In the nose of a proximity sensor, a small coil makes an 800 kHz field. This part must throw that field forwards and keep it off the metal barrel round it. Distances run back from its front face.

- The coil's spool is 5.6 mm across and 2.7 mm long, with a 2.8 mm bore. It must not stand proud of the front.
- The part goes into a plastic cup with a 7.6 mm bore, and rests on the cup's flat floor.
- A circuit board, 0.8 mm thick and 7.4 mm wide, is glued to the back. It stands on the axis and its end lies at 3.7 mm.
- Two fine coil leads run back on one flat side of the board, about 2.4 mm from the axis.
- Resin poured from behind must reach the coil.
- A foil tube, 7.5 mm inside, slides over this part to 4.2 mm.
- Yearly need: 100,000.

MnZn ferrite guides the field with little loss, and pressing and firing suits a shape that is all drawn along one axis. Firing scatters sizes by about 1%, or 0.07 mm on the outside, so every fit is loose.

The core is a half pot, 7.4 mm across and 4 mm high, open to the front. A 2.6 mm post takes the spool with 0.1 mm a side. The window is 5.8 mm across and 2.9 mm deep, so the spool sits 0.2 mm short of its bottom and never stands proud. The pole faces are ground level, to lie flat on the cup's floor.

Two slots, 1.8 mm wide, run the full height on opposite sides. They let the resin in, and one lets the leads out. They start 1.9 mm from the axis, which leaves the post whole. A groove across the back, 0.3 mm deep and 1.1 mm wide, locates the board between the slots.

CAD program (build123d, mm):

```python
"""Pot core."""

from build123d import *

CORE_D, CORE_H, WINDOW_D, WINDOW_H, POST_D = 7.4, 4, 5.8, 2.9, 2.6
SLOT_W, SLOT_R, NOSE_GROOVE = 1.8, 1.9, 0.3
BOARD_T = 0.8
GROOVE_PLAY = 0.3
BASE = (Align.CENTER, Align.CENTER, Align.MIN)


def lead_slots():
    """Two openings that let the resin in; the coil's leads leave by one of them."""
    with BuildSketch() as slots:
        with PolarLocations(SLOT_R, 2, start_angle=90):
            Rectangle(CORE_D / 2, SLOT_W, align=(Align.MIN, Align.CENTER))
    return slots.sketch


with BuildPart() as core:
    Cylinder(CORE_D / 2, CORE_H, align=BASE)
    with BuildSketch():
        Circle(WINDOW_D / 2)
        Circle(POST_D / 2, mode=Mode.SUBTRACT)
    extrude(amount=WINDOW_H, mode=Mode.SUBTRACT)
    extrude(lead_slots(), CORE_H, mode=Mode.SUBTRACT)
    with Locations((0, 0, CORE_H - NOSE_GROOVE)):  # takes the board's nose
        Box(CORE_D, BOARD_T + GROOVE_PLAY, NOSE_GROOVE, align=BASE, mode=Mode.SUBTRACT)

result = core.part
```
